This is the still centre of a three-line solvent bottle cap. Datum: underside, on the axis.
- Bottle: rim flat 29 to 42 mm across, bore 27. It squeezes a 35 x 2.5 FKM O-ring by 20%; solvent mustn't reach the ring.
- Screw ring: turns around you, captive. Ceiling at 6.6, 36 bore up to 11.8; passes 42.3 below.
- Three PTFE plugs, radial at 0, 180 and 270°, height 21.9: shank 7.08 from radius 5 to 15.3, then an 8.9 head with a 9.3 barb ending at 16.25. Their bores open at radius 9 below, 11.1 above.
- Screws, 1/4-28 UNF, 7 long: one per line above and below, with a 40° nose, 3.9 at its tip, 11.6 deep; an air valve above at 90°. Lower heads are 7.8 across.
- Tubes: 3.2; also 1.6 above.

Half a bar of suction; methanol, acetonitrile; 121 °C steam. 5,000 a year.

Methanol, acetonitrile and steam point to PTFE, which can't be injection moulded, so the core is turned from rod and then drilled, tapped and reamed.

A 0.5 mm lip shields the O-ring in its 2 mm groove. The slit behind it runs in to 29 mm, so the glass bears on springy lip. A 42 mm flange takes the ring's push, and a 36.4 mm bead keeps the ring on.

Lower ports sit at radius 9: with 7.8 mm heads they span 25.8 mm and pass the neck. Upper ports sit at 11.5, 0.4 mm off their passages, so a 1.6 mm tube finds a ledge. The seats are 60° cones, blunter than the noses, so each nose's rim lands first.

The plug bores are 7 mm, reamed, for a tight fit. The barb's 9.5 mm groove lies outside them, in a 9 mm socket. A small hole from each bore's end drains to the bottle through the centre.

The model, in CadQuery:

```python
"""Core."""

from math import cos, radians, sin, sqrt, tan
import cadquery as cq

CORE_D, CORE_H, CORE_EDGE = 35.5, 41, 2
BEAD_D, BEAD_R, BEAD_BLEND, BEAD_Z = 36.4, 1, 2, 12.8  # the soft bead gives 1.1% as the ring passes
FLANGE_D, FLANGE_TOP = 42, 6.5
SEAL_D = 35
GROOVE_W = 2
LIP_T, LIP_ROOT_D, LIP_SLIT = 0.5, 29, 0.8  # the root lies at the inner edge of the rim's flat, so the rim bears on sprung lip only
PORT_R, LINES, AIR = 11.5, (0, 180, 270), 90
DIP_R = 9  # the lower ports lie further in, so that their fittings pass a neck of 27
UNF_D = 6.35
TAP_DRILL = 5.5
TAP_DEPTH, PORT_DEPTH, SEAT_ANGLE = 8.5, 10, 30
POCKET_D, POCKET_DEPTH, PASSAGE_D = 3.3, 13.5, 1.5
PASSAGE_R = PORT_R - 0.4  # the upper passage lies off its port's axis, so that the pocket's floor stops tubes from 1.6 up
PLUG_Z = 21.9
SOCKET_D, SHOULDER, BORE_LEAD = 9, 15.3, 0.4
BORE_D, BORE_DRILL, BORE_END, REAMED_TO = 7, 6.8, 4.5, 5
CATCH_D = 9.5
CATCH_W = 1
DRAIN_DROP = 2.5  # the end of each bore vents and drains into the bottle


def polar(r, angle):
    return round(r * cos(radians(angle)), 6), round(r * sin(radians(angle)), 6)


def seat_depth(d):
    """How far below a port's mouth its cone seat is d across."""
    return PORT_DEPTH + (TAP_DRILL - d) / 2 / tan(radians(SEAT_ANGLE))


def port():
    """The room of one port, down from its mouth."""
    return (
        cq.Workplane("XZ")
        .polyline([(0, 0), (UNF_D / 2, 0), (UNF_D / 2, -TAP_DEPTH), (TAP_DRILL / 2, -TAP_DEPTH), (TAP_DRILL / 2, -PORT_DEPTH),
                   (POCKET_D / 2, -seat_depth(POCKET_D)), (POCKET_D / 2, -POCKET_DEPTH), (0, -POCKET_DEPTH)])
        .close()
        .revolve(360, (0, 0), (0, 1))
    )


def bore():
    """The room of one plug, outwards along X."""
    room = (
        cq.Workplane("XZ", origin=(0, 0, PLUG_Z))
        .polyline([
            (BORE_END, 0), (BORE_END, BORE_DRILL / 2),
            (REAMED_TO, BORE_DRILL / 2), (REAMED_TO, BORE_D / 2),
            (SHOULDER - BORE_LEAD, BORE_D / 2),
            (SHOULDER, BORE_D / 2 + BORE_LEAD * tan(radians(SEAT_ANGLE))),
            (SHOULDER, CATCH_D / 2), (SHOULDER + CATCH_W, CATCH_D / 2),
            (SHOULDER + CATCH_W, SOCKET_D / 2), (CORE_D, SOCKET_D / 2), (CORE_D, 0),
        ])
        .close()
        .revolve(360, (0, 0), (1, 0))
    )
    drain = (
        cq.Workplane("YZ", origin=(POCKET_D / 4, 0, PLUG_Z - DRAIN_DROP))
        .circle(PASSAGE_D / 2)
        .extrude(BORE_END)
    )
    return room.union(drain)


# the bead meets the wall sharply below and with a blend above
bead_x = BEAD_D / 2 - BEAD_R
bead_low = BEAD_Z - sqrt(BEAD_R**2 - (CORE_D / 2 - bead_x) ** 2)
blend_dx = CORE_D / 2 + BEAD_BLEND - bead_x
blend_dz = sqrt((BEAD_R + BEAD_BLEND) ** 2 - blend_dx**2)
blend_share = BEAD_R / (BEAD_R + BEAD_BLEND)

core = (
    cq.Workplane("XZ")
    .moveTo(0, 0)
    .lineTo(FLANGE_D / 2, 0)
    .lineTo(FLANGE_D / 2, LIP_T)
    .lineTo(LIP_ROOT_D / 2, LIP_T)
    .lineTo(LIP_ROOT_D / 2, LIP_T + LIP_SLIT)
    .lineTo(SEAL_D / 2, LIP_T + LIP_SLIT)
    .lineTo(SEAL_D / 2, LIP_T + GROOVE_W)
    .lineTo(FLANGE_D / 2, LIP_T + GROOVE_W)
    .lineTo(FLANGE_D / 2, FLANGE_TOP)
    .lineTo(CORE_D / 2, FLANGE_TOP)
    .lineTo(CORE_D / 2, bead_low)
    .threePointArc((BEAD_D / 2, BEAD_Z), (bead_x + blend_dx * blend_share, BEAD_Z + blend_dz * blend_share))
    .tangentArcPoint((CORE_D / 2, BEAD_Z + blend_dz), relative=False)
    .lineTo(CORE_D / 2, CORE_H - CORE_EDGE)
    .tangentArcPoint((CORE_D / 2 - CORE_EDGE, CORE_H), relative=False)
    .lineTo(0, CORE_H)
    .close()
    .revolve(360, (0, 0), (0, 1))
)

for a in (*LINES, AIR):
    core = core.cut(port().translate((*polar(PORT_R, a), CORE_H)))
for a in LINES:
    core = core.cut(port().rotate((0, 0, 0), (1, 0, 0), 180).translate((*polar(DIP_R, a), 0)))

# passages above and below the plugs, air bore and drain
core = core.cut(
    cq.Workplane("XY", origin=(0, 0, PLUG_Z))
    .pushPoints([polar(PASSAGE_R, a) for a in LINES])
    .circle(PASSAGE_D / 2)
    .extrude(CORE_H)
)
core = core.cut(
    cq.Workplane("XY")
    .pushPoints([polar(DIP_R, a) for a in LINES])
    .circle(PASSAGE_D / 2)
    .extrude(PLUG_Z)
)
core = core.cut(cq.Workplane("XY").pushPoints([polar(PORT_R, AIR)]).circle(POCKET_D / 2).extrude(CORE_H))
core = core.cut(cq.Workplane("XY").circle(POCKET_D / 2).extrude(PLUG_Z))

# socket, groove for the barb, sealing bore and its lead-in
for a in LINES:
    core = core.cut(bore().rotate((0, 0, 0), (0, 0, 1), a))

result = core
```
